Design the plate that carries one arm drive on a robot's welded steel frame.

- Datum: the shoulder axis, x down the frame's upright, y to the back, in mm.
- The upright is a 25 mm square steel tube from y = -60 to -35. Its top end is 34 above the axis, and the plate goes on its outer side. The upright leans back 10°, and a level top plate lies on its end and reaches out over this one: its underside is 32 above the axis at y = -60 and 36.5 at y = -35.
- Outside: a bearing housing with a 41 spigot, 3.5 long, a 62 flange and four M4 threads on a 52 circle, at 45° to x. A 6 mm stop pin passes through at (-24, 0).
- Inside: a servo on four M4 studs at x = 36 and 84, y = ±25. Its pinion runs in a 13 mm bearing at (45, 0), which sets the gears' distance.
- A visitor's pull on the arm brings 100 N and 38 N m, in any direction.
- Left and right are needed, 1,000 in all a year.

Housing, pinion bearing and servo all refer to one another, so I cut all their seats in a single flat plate. The gear centres then don't depend on the welding. Mild steel welds to the tube, and a flat plate turned over serves the other side, so one part covers both shoulders.

At 4 mm thick it takes the pull. If all 38 N m bend the 125 mm wide section beside the upright, the stress is 38,000 / (125 × 4² / 6) = 114 MPa, against 235. The M4 threads for the servo's studs get over five turns.

The plate overlaps the tube by 21 mm and leaves 4 mm of it bare in front, where a weld can lie. That weld alone would be bent open at its root by a pull that lifts the plate off the tube, so a second one must run inside, where the tube's back face meets the plate. Between the two, 38 N m comes to 38,000 / 21 = 1,810 N, which some 100 mm of weld on each side carries easily. The spigot's hole is 41.3 mm, with a 6.4 mm notch for the stop pin. The pinion bearing's seat is reamed to 12.99 mm for a light press.

The part in build123d (millimetres):

```python
"""Shoulder plate."""

import math
from functools import cache
from build123d import *

def grid(across, along, x=0, y=0):
    """The corners of a rectangular hole pattern about (x, y)."""
    return [(x + i * across / 2, y + j * along / 2) for j in (-1, 1) for i in (1, -1)]


def circle_of(diameter, count=4, start=45):
    """Evenly spaced points on a pitch circle."""
    return [(diameter / 2 * cos(start + 360 * k / count), diameter / 2 * sin(start + 360 * k / count)) for k in range(count)]


def sin(degrees):
    return math.sin(math.radians(degrees))


def cos(degrees):
    return math.cos(math.radians(degrees))


CLEAR = {3: 3.4, 4: 4.5, 5: 5.5, 6: 6.6, 8: 9}  # clearance holes
PLATE_T = 4
TUBE = 25
UPRIGHT_Z = 47.5
UPRIGHT_FRONT = UPRIGHT_Z + TUBE / 2
MODULE = 1.25
WHEEL_TEETH = 48
PINION_TEETH = 24
CENTRES = MODULE * (WHEEL_TEETH + PINION_TEETH) / 2
IDLER_BEARING = (5, 7.6, 13, 4)
GRIP = 0.01  # a bearing's seat is so much smaller than its outer ring: M7
SPIGOT_D = 41
HOUSING_HOLES = circle_of(52)
STOP_R = 24
STOP_PIN_D = 6
SERVO = (58, 34, 44)
SERVO_END = 14
SPACER_HOLES = grid(48, 50, SERVO[0] / 2 - SERVO_END)


def holes(points, diameter):
    """Takes round holes out of the sketch that is being drawn."""
    with Locations(*points):
        Circle(diameter / 2, mode=Mode.SUBTRACT)


def tapped_holes(taps):
    for size, points in taps.items():
        holes(points, size)


DRIVE_TAPS = {4: [(x + CENTRES, y) for x, y in SPACER_HOLES]}


def drive_holes():
    """The holes of one geared axis: the housing's spigot with a notch for its stop pin, its screws, the pinion's bearing and the servo's spacers."""
    Circle(SPIGOT_D / 2 + 0.15, mode=Mode.SUBTRACT)
    SlotCenterPoint((-STOP_R + 4, 0), (-STOP_R, 0), STOP_PIN_D + 0.4, mode=Mode.SUBTRACT)
    holes(HOUSING_HOLES, CLEAR[4])
    holes([(CENTRES, 0)], IDLER_BEARING[2] - GRIP)
    tapped_holes(DRIVE_TAPS)


@cache
def make_shoulder_plate():
    with BuildPart() as plate:
        with BuildSketch() as outline:
            Polygon((-34, 36), (-34, -30), (-20, 4 - UPRIGHT_FRONT), (94, 4 - UPRIGHT_FRONT), (94, 36), align=None)
            fillet(outline.vertices(), 5)
            drive_holes()
        extrude(amount=PLATE_T)
    return plate.part


result = make_shoulder_plate()
```
